- Closes the hole where a servo's flat lead leaves its metal case, and takes a 30 N pull on that lead.
- Datum: outer face of the end wall and the seam under it.
- Wall: 1.65 mm thick, with a notch 5.6 mm wide and 3.7 mm high, open at the seam. A flat cover closes it from below.
- Behind the wall: a pocket 7.2 mm wide, 4.5 mm high and 1.6 mm deep, with 1.1 mm corners where it meets the wall.
- Lead: three 1.3 mm wires side by side, centred 2.05 mm above the seam.
- The end wall slides through a close opening, so nothing may stand out from it.
- Dust, grease, −20 to 60 °C. 5,000 a year.

It must seal by squeeze and hold by shape, so I mould it in NBR, which stands grease.

The body is 0.1 mm larger than the notch on every side, 5.8 x 3.9 mm, and ends 0.4 mm inside the wall's outer face before it is squeezed. Rubber keeps its volume, and its section round the lead is pressed from 18.8 to 16.0 mm², so a flush body, with 1.65 mm in the wall, could grow by up to 0.3 mm and stand out. The 1.25 mm that lies in the wall grows by 0.22 mm at most, to 1.47 mm, which leaves 0.18 mm for the mould's tolerance. The way for the lead is a 3.7 x 1.1 mm slot, again 0.1 mm tight on each side, so the rubber grips the ribbon. It can't fill the grooves between the round wires, about 0.6 mm wide and deep: the adhesive that bonds the lead must fill them, or dust gets in.

Inside the wall a flange 1.4 mm thick reaches 0.8 mm past the notch at the sides and top. A pull on the lead draws it against the wall: 30 N on 11.7 mm² of projected area is 2.6 MPa, to be tested. Squeeze alone would let the lead slip, so the lead is bonded in its slot. The flange's corners next to the wall are rounded to 1.1 mm to fit the pocket.

The mould is two halves closing round a blade that forms the slot.

The part in build123d (millimetres):

```python
"""Grommet. The lead runs along Y, bonded in its way; the end wall's outer face is y = 0, the lower seam z = 0."""

from build123d import *

CASE_L = 35.1
LOWER_SEAM_Z = 1.5
BAY_REAR_Y = 15.9
WIRE_D, LEAD_Z = 1.3, 3.55
NOTCH_W, NOTCH_H, END_WALL_T = 5.6, 3.7, CASE_L / 2 - BAY_REAR_Y
FLANGE_RIM, FLANGE_T, FLANGE_R = 0.8, 1.4, 1.1
SQUEEZE = 0.1  # a side, in the notch and again on the lead: 12 to 19% of the rubber
BULGE_ROOM = 0.4  # inside the wall's outer face: the squeezed rubber grows into it by up to 0.22


def lead_way_outline():
    with BuildSketch() as outline:
        SlotOverall(3 * WIRE_D - 2 * SQUEEZE, WIRE_D - 2 * SQUEEZE)
    return outline.sketch


inward = (Align.CENTER, Align.MAX, Align.MIN)
with BuildPart() as grommet:
    # The flange takes a pull on the lead into the end wall
    with Locations((0, -END_WALL_T, -SQUEEZE)):
        Box(NOTCH_W + 2 * FLANGE_RIM, FLANGE_T, NOTCH_H + SQUEEZE + FLANGE_RIM, align=inward)
    fillet(grommet.edges().filter_by(Axis.Z).group_by(Axis.Y)[-1], FLANGE_R)
    with Locations((0, -BULGE_ROOM, -SQUEEZE)):
        Box(NOTCH_W + 2 * SQUEEZE, END_WALL_T + FLANGE_T - BULGE_ROOM, NOTCH_H + 2 * SQUEEZE, align=inward)
    extrude(Plane.XZ * Pos(0, LEAD_Z - LOWER_SEAM_Z) * lead_way_outline(), END_WALL_T + FLANGE_T, mode=Mode.SUBTRACT)

result = grommet.part
```
